A 10 W diode laser head gives off about 14 W of heat. Your part takes that heat away and is also the backbone that everything else on the head bolts to. Rooms reach 35 °C, and a cut-out in the diodes' holder trips at 65 °C.

Datum: the beam axis and your underside, in mm. The holder is a brass cylinder, 24 across and 30 long, flush with the underside; it must be clamped and bedded for heat. Its two wires come in from the right, above it. A fan 40 square sits on top and blows down, held by long M3 screws on a 32 square. Below, a shield hangs on M3 screws on a 30.4 square, and it needs the fan's air too. Behind, a flat mount 40 wide bolts on with M3 at x ±8, heights 16 and 52.

Keep within 40 square and 75 high. Volume is 2,000 a year.

Air goes straight down, so fins along the length suit both the flow and an extrusion. I use 6063, 40 × 40 mm like the fan, sawn to 68 mm.

Twenty-four grooves, 1.7 mm wide on a 3.3 mm pitch, open to the left, right and front. The back stays solid for the mount's threads. Side grooves are 9 mm deep near the corners and 6 mm at the middle, following the round core seat and leaving at least 1.5 mm of wall.

Groove walls come to about 340 × 68 mm = 231 cm². At an assumed 30 W/m²K, 14 W warms the sink by about 20 K, so 55 °C in a 35 °C room; this has to be tested.

The extruded 20 mm bore is opened to 24.05 mm for 30 mm, a thin gap for thermal paste. Two M3 set screws from behind clamp the holder. The wires enter through a 4.5 mm hole at height 58. Cross holes are drilled before the seat is bored, so no burr stays in it.

The model, in build123d:

```python
"""Heat sink."""

from build123d import *

TAP_RUN_OUT = 1.5
LEAD_IN = 0.4
SLIDER_HEIGHT = 62
MOUNT_SCREW_PITCH = 16
MOUNT_SCREW_Z = (10, 46)
HEAD, SINK_LENGTH, SINK_CORNER, SINK_BORE = 40, 68, 1.5, 20
GROOVES, GROOVE_PITCH, GROOVE, FRONT_GROOVE_DEPTH, SIDE_GROOVE_DEPTHS = 8, 3.3, 1.7, 4.5, (9, 9, 7, 6)
FAN_HOLES = 32
SHIELD_HOLES = 30.4
CORE_SEAT_D = 24.05
CORE_LENGTH = 30
CORE_SCREW_Z = (7, 25)
LEAD_HOLE_D = 4.5
LEAD_HOLE_Z = 58
UP = (Align.CENTER, Align.CENTER, Align.MIN)
DOWN = (Align.CENTER, Align.CENTER, Align.MAX)


def square(pitch):
    return [(sx * pitch / 2, sy * pitch / 2) for sx, sy in ((-1, -1), (1, -1), (1, 1), (-1, 1))]


def on(origin, z, x=(1, 0, 0)):
    """A place at origin, with the piece's z and x axes along these directions."""
    return Plane(origin, x_dir=x, z_dir=z).location


MOUNT_SCREWS = [(s * MOUNT_SCREW_PITCH / 2, z) for s in (-1, 1) for z in MOUNT_SCREW_Z]


def sink_section():
    depths = (*SIDE_GROOVE_DEPTHS, *reversed(SIDE_GROOVE_DEPTHS))
    with BuildSketch() as section:
        RectangleRounded(HEAD, HEAD, SINK_CORNER)
        for k, depth in enumerate(depths):
            along = (k - (GROOVES - 1) / 2) * GROOVE_PITCH
            with Locations((-HEAD / 2, along), (HEAD / 2, along)):
                SlotOverall(2 * depth, GROOVE, mode=Mode.SUBTRACT)
            with Locations((along, -HEAD / 2)):
                SlotOverall(2 * FRONT_GROOVE_DEPTH, GROOVE, rotation=90, mode=Mode.SUBTRACT)
        Circle(SINK_BORE / 2, mode=Mode.SUBTRACT)
    return section.sketch


SINK_TAPS = [*[((x, y, SINK_LENGTH), (0, 0, 1), 10) for x, y in square(FAN_HOLES)], *[((x, y, 0), (0, 0, -1), 6) for x, y in square(SHIELD_HOLES)],
             *[((x, HEAD / 2, z + SINK_LENGTH - SLIDER_HEIGHT), (0, 1, 0), 6.5) for x, z in MOUNT_SCREWS]]

with BuildPart() as sink:
    extrude(sink_section(), SINK_LENGTH)
    Cylinder(CORE_SEAT_D / 2, CORE_LENGTH, align=UP, mode=Mode.SUBTRACT)
    Cone(CORE_SEAT_D / 2 + LEAD_IN, CORE_SEAT_D / 2, LEAD_IN, align=UP, mode=Mode.SUBTRACT)
    for at, way, depth in SINK_TAPS:
        with Locations(on(at, way)):
            Cylinder(3 / 2, depth, align=DOWN, mode=Mode.SUBTRACT)  # M3
            Cylinder(2.5 / 2, depth + TAP_RUN_OUT, align=DOWN, mode=Mode.SUBTRACT)
    with Locations([on((0, 0, z), (0, 1, 0)) for z in CORE_SCREW_Z]):
        Cylinder(3 / 2, HEAD, align=UP, mode=Mode.SUBTRACT)  # M3
    with Locations(on((0, 0, LEAD_HOLE_Z), (1, 0, 0), (0, 1, 0))):
        Cylinder(LEAD_HOLE_D / 2, HEAD, align=UP, mode=Mode.SUBTRACT)

result = sink.part
```
